Design the replaceable body that shields a plasma etch chamber's wafer tunnel; 200 a year. Centred on one axis are the tunnel, 236 x 46 mm with corners from sharp to radius 6 mm, and a recess round its mouth, 242 x 65 mm with 11.5 mm corners, sunk 15 mm into a bore of radius 175 mm, whose bare aluminium floor, radius 190 mm, must carry away radio-frequency current and 20 W. Four M4 screws on a 111 x 54 mm pattern, parallel to the tunnel, each pull 1,900 N; their heads, 7 mm across and 4 mm high, must sit below the bore surface. Wafer and blade sweep a zone 222 mm wide, from 5.5 mm above to 5.8 mm below the axis; the opening may be 25 mm high, and 20 mm of depth needs cover against halogen plasma at 20 to 80 °C.

Current and heat must leave through the recess floor, so the body is conductive: aluminium 6061-T6, milled from plate and hard anodised except on its seat.

A 241 x 64 mm flange, 15 mm thick, fills the recess and continues the bore. Behind it, a 235 x 45 mm sleeve enters the tunnel with 0.5 mm a side, more than the 0.33 mm it grows in length when hot. Total depth on the centreline is 27 mm.

A 7 mm wide relief necks the sleeve at its root. Without it, the 3 mm root radius would land on the tunnel's edge and hold the seat off the floor.

The slot, 229 x 22 mm with round ends, stays over 225 mm wide across the whole sweep. Counterbores 7 mm deep sink the heads at least 1.7 mm, even on the low side of the sloping face. Radii of 1 to 1.5 mm on the long edges that meet the plasma keep the film from cracking.

CAD program (build123d, mm):

```python
"""Liner."""

from math import sqrt
from build123d import *

LENGTH, HEIGHT, CORNER_R = 241, 64, 11
FACE_R = 175
FLANGE_T = 15
PLAY = 0.5  # a side, round flange and sleeve: gas pumps out and plasma stays out
SEAT_R = FACE_R + FLANGE_T
SLOT_L, SLOT_H = 229, 22
MID_DEPTH = 27  # from the middle of the face to the end of the sleeve
AXIS_Z = MID_DEPTH + FACE_R  # axis of the chamber
SLIT_L, SLIT_H = 236, 46  # the chamber's tunnel, standard slit 200
SLIT_R = 6  # its corners at their roundest; the seat covers sharp ones too
SLEEVE_L, SLEEVE_H, SLEEVE_R = SLIT_L - 2 * PLAY, SLIT_H - 2 * PLAY, SLIT_R - PLAY
RELIEF_W, ROOT_R, NECK_R = 7, 3, 4
NECK_WALL = 2  # at the slot's ends
NECK_L, NECK_H = SLOT_L + 2 * NECK_WALL, SLEEVE_H - 2 * ROOT_R
PITCH_X, PITCH_Y = 111, 54
HOLE_D, CBORE_D, CBORE_DEPTH = 4.5, 7.5, 7
MOUTH_R, RIM_R = 1.5, 1
EDGE_R = 1  # round the seat, and as the sleeve's lead-in


def curve_z(radius, x):
    """Height at x of a cylinder about the chamber's axis."""
    return AXIS_Z - sqrt(radius**2 - x**2)


def curved_face(part, radius):
    """The face of the part that lies on the cylinder of this radius."""
    return next(f for f in part.faces().filter_by(GeomType.CYLINDER) if abs(f.radius - radius) < 0.01)


with BuildPart() as liner:
    # Flange with its convex back
    with BuildSketch():
        RectangleRounded(LENGTH, HEIGHT, CORNER_R)
    extrude(amount=AXIS_Z)
    with BuildSketch(Plane.XZ), Locations((0, AXIS_Z)):
        Circle(SEAT_R + RELIEF_W / 2)
    extrude(amount=HEIGHT, both=True, mode=Mode.INTERSECT)

    # Sleeve
    with BuildSketch():
        RectangleRounded(SLEEVE_L, SLEEVE_H, SLEEVE_R)
    extrude(amount=AXIS_Z)

    # Seat and relief: one curved cut all round the neck
    with BuildPart(mode=Mode.SUBTRACT) as relief:
        with BuildSketch(Plane.XZ), Locations((0, AXIS_Z)):
            Circle(SEAT_R + RELIEF_W)
            Circle(SEAT_R, mode=Mode.SUBTRACT)
        extrude(amount=HEIGHT, both=True)
        with BuildSketch():
            RectangleRounded(NECK_L, NECK_H, NECK_R)
        extrude(amount=AXIS_Z, mode=Mode.SUBTRACT)
        for radius in (SEAT_R, SEAT_R + RELIEF_W):
            fillet(curved_face(relief, radius).inner_wires().edges(), ROOT_R)

    # Concave face
    with BuildSketch(Plane.XZ), Locations((0, AXIS_Z)):
        Circle(FACE_R)
    extrude(amount=HEIGHT, both=True, mode=Mode.SUBTRACT)

    # Wafer slot
    with BuildSketch():
        SlotOverall(SLOT_L, SLOT_H)
    extrude(amount=AXIS_Z, mode=Mode.SUBTRACT)

    # Rounded edges
    fillet(curved_face(liner, FACE_R).inner_wires().edges(), MOUTH_R)
    fillet(curved_face(liner, FACE_R).outer_wire().edges(), RIM_R)
    fillet(curved_face(liner, SEAT_R).outer_wire().edges(), EDGE_R)
    fillet(liner.faces().sort_by(Axis.Z)[0].edges(), EDGE_R)

    # Screw holes
    with Locations((0, 0, curve_z(FACE_R, PITCH_X / 2))), GridLocations(PITCH_X, PITCH_Y, 2, 2):
        CounterBoreHole(HOLE_D / 2, CBORE_D / 2, CBORE_DEPTH)

result = liner.part
```
